A robot vacuum's brush roller turns at 1,200 rpm and needs two flexible blades that wipe dirt off the floor, or 100,000 a year. The roller's axis runs 20 mm above the floor in a tunnel of 21.5 mm radius. Each blade sits in a groove along the 138 mm core. The groove's floor lies 9.6 mm from the axis plane and its lips at 13 mm; it is 2.05 mm wide at the floor and opens by 0.6° a side. In plan it forms a V, 6 mm to one side of the axis at mid-length and 6 mm to the other at the ends. In a jam, the tip meets 12.5 N. Grit, hair and damp are normal.

The tip has to touch the floor, bend over grit and spring back some 1,200 times a minute. Natural rubber does this, and it can be pressed directly in the V shape that the groove asks for. A strip cut from flat sheet would have to be forced round the bend.

The root is 2.0 mm thick, which leaves 0.05 mm for glue at the groove's floor. Toward the lips the groove opens to 2.12 mm and the blade narrows to 1.76 mm, so the gap grows to 0.36 mm, or 0.18 mm a side. That takes a gel that fills gaps, not a thin glue. The root sits 3.4 mm deep between the groove's lips, so a jam bends the blade there and doesn't peel it off a flat face.

From the root the sides close in by 2° each, to about 1.3 mm at the tip. The taper lets the blade out of its mould, parted at the root, and makes the tip more flexible than the root. The tip follows a radius of 20 mm: it just reaches the floor and clears the tunnel by 1.5 mm.

The model, in CadQuery:

```python
"""Roller blade. z runs along the roller's axis, with the blade's mid-length at z = -3; the tip points to +y."""

import math

import cadquery as cq

ROLLER_D = 40.0
ROLLER_X = (-72.0, 66.0)
BLADE_T, BLADE_V, GROOVE = 2.0, 6.0, (9.6, 13.0)  # each blade runs so far to either side of the axis, between ribs of this foot and top
BLADE_DRAFT = 2.0

ROLLER_MID, ROLLER_HALF = sum(ROLLER_X) / 2, (ROLLER_X[1] - ROLLER_X[0]) / 2


def chevron(width):
    """A blade with this width at its foot. Its ends lead, so it sweeps the dirt to the middle."""
    y0, y1 = GROOVE[0], ROLLER_D / 2 + 1
    # The draft is square to the slanted sides, so it takes a little more off along x.
    slant = math.hypot(1, 2 * BLADE_V / ROLLER_HALF)
    foot = width / 2
    top = foot - (y1 - y0) * math.tan(math.radians(BLADE_DRAFT)) * slant
    section = cq.Wire.makePolygon(
        [
            cq.Vector(BLADE_V - foot, y0, ROLLER_MID),
            cq.Vector(BLADE_V + foot, y0, ROLLER_MID),
            cq.Vector(BLADE_V + top, y1, ROLLER_MID),
            cq.Vector(BLADE_V - top, y1, ROLLER_MID),
        ],
        close=True,
    )
    run = cq.Vector(-2 * BLADE_V, 0, ROLLER_HALF) * 1.05
    half = cq.Solid.extrudeLinear(cq.Face.makeFromWires(section), run)
    return cq.Workplane(obj=half).mirror("XY", (0, 0, ROLLER_MID), union=True)


roller = (
    cq.Workplane("XY", origin=(0, 0, ROLLER_X[0]))
    .circle(ROLLER_D / 2)
    .extrude(ROLLER_X[1] - ROLLER_X[0])
)
blade = chevron(BLADE_T).intersect(roller)

result = blade
```
